Steel arms stand out from the side of a robot track and carry its cable tray. Each needs a prop at its root.

- Arm: flat bar, 40 mm wide and 15 mm high, reaching 347 mm from an upright steel flange
- Below the arm the flange offers 65 mm of height
- The arm's first row of screws is 199 mm from the flange
- Worst load: a fitter's step of 1 kN at the arm's end, without lasting bend
- The same part props a hollow 60 by 30 mm arm, 560 mm long, on a steel wall, once from below and once from above
- Arms, flange and wall are mild steel
- 900 a year: 13 under tray arms and 2 on the hollow arm of each track

Unpropped, the bar sees 1 kN × 347 mm at the flange. On its section modulus of 1,500 mm³ that is 231 MPa, right at the yield of mild steel. A 170 mm prop leaves 177 mm of free bar at 118 MPa, with about 170 on its own edge, and ends before the first screws.

The part is a flat triangle of 5 mm S235, laser-cut and welded to arm and flange. It is 50 mm high at the flange, within the 65 available. Depth matters most at the root, where the moment is greatest, so the lower edge slopes up toward the tip.

Neither end runs to a point. The foot is 8 mm wide and the tip 6 mm high, which gives the weld metal to wrap around instead of a thin edge to burn away. As it is flat and has no holes, it can be turned over, so one shape serves above and below the hollow arm.

The model, in CadQuery:

```python
"""Gusset."""

import cadquery as cq

length, h, t = 170, 50, 5

result = (
    cq.Workplane("XY")
    .polyline([(0, 0), (0, -h), (8, -h), (length, -6), (length, 0)])
    .close()
    .extrude(t)
)
```
